A hollow steel pedestal carries a heavy robot 2 m above a concrete floor. Four of these pieces, one at each corner, tie it down; 1,600 are needed a year.

Measured from the pedestal's axis, in one quadrant:
- The shell's 10 mm wall has outer faces at x = 350 and y = 350, joined by a slanting facet from (350, 222) to (222, 350). It is welded on top. Openings leave the wall standing only from 125 mm off each centre line.
- Everything stays within 500 mm of the axis in x and y.
- The floor takes M16 anchors, at most 55 kN each.
- In a crash of the robot, one corner is pulled up with 200 kN.
- The pedestal must be levelled before it is anchored.
- Indoors, washed down.

200 kN at 55 kN an anchor asks for four anchors. They stand outside the shell, where a drill and a hexagon key reach them, so the piece is a plate that follows the corner and reaches to 448 mm.

Grouped round the slanting facet, two at 139 mm and two at 69 mm from it, the anchors would pull 126 mm outside the centroid of the wall that stands on the foot. Those 25 kN m would meet a section modulus of only 35 cm³: about 700 MPa, three times the wall's 235 MPa yield. The wall would give, the foot would tip on its outer edge, and that prying would take the anchors past 55 kN. So two anchors stand along each flat face, 80 and 178 mm off the centre line. Their mean lies at x = y = 270.5 mm and the wall's centroid at 270 mm, so the 200 kN pulls the wall straight, at about 55 MPa on average, and each anchor takes 50 kN.

The anchors bend the plate about the corner's diagonal. On each side of it 100 kN pulls 116 mm farther out than that half of the wall holds, which gives 11.6 kN m. The inner edge runs straight across the corner, so the plate is 327 mm wide along the diagonal, or 307 mm without the levelling hole, and 40 mm of thickness gives about 140 MPa. With 20 mm it would be 570 MPa, far past the 225 MPa yield of plate over 16 mm. An inner edge that followed the wall would leave only 186 mm, and about 230 MPa.

S235 welds to the shell without preheating trouble and is flame cut from plate, with 6 mm corner radii. Four 17.5 mm holes are drilled for the anchors. An M20 thread at (335, 335), also outside the shell, takes a jacking screw for levelling.

The model, in CadQuery:

```python
"""Pedestal foot."""

import cadquery as cq

CLEAR = {3: 3.4, 4: 4.5, 5: 5.5, 6: 6.6, 8: 9, 10: 11, 12: 13.5, 16: 17.5, 20: 22, 24: 25}

FOOT_T = 40
FOOT = [(448, 44), (448, 377), (377, 448), (44, 448), (44, 318), (318, 44)]
ANCHORS = [(412, 80), (412, 178), (178, 412), (80, 412)]  # their mean lies on the centroid of the shell's wall, so that they do not bend it
JACK_HOLE = (335, 335)  # levelling thread

foot = (
    cq.Workplane("XY")
    .polyline(FOOT)
    .close()
    .extrude(FOOT_T)
    .edges("|Z")
    .fillet(6)
    .faces(">Z")
    .workplane(origin=(0, 0, 0))
    .pushPoints(ANCHORS)
    .hole(CLEAR[16])
    .faces(">Z")
    .workplane(origin=(0, 0, 0))
    .pushPoints([JACK_HOLE])
    .hole(20)
)

result = foot
```
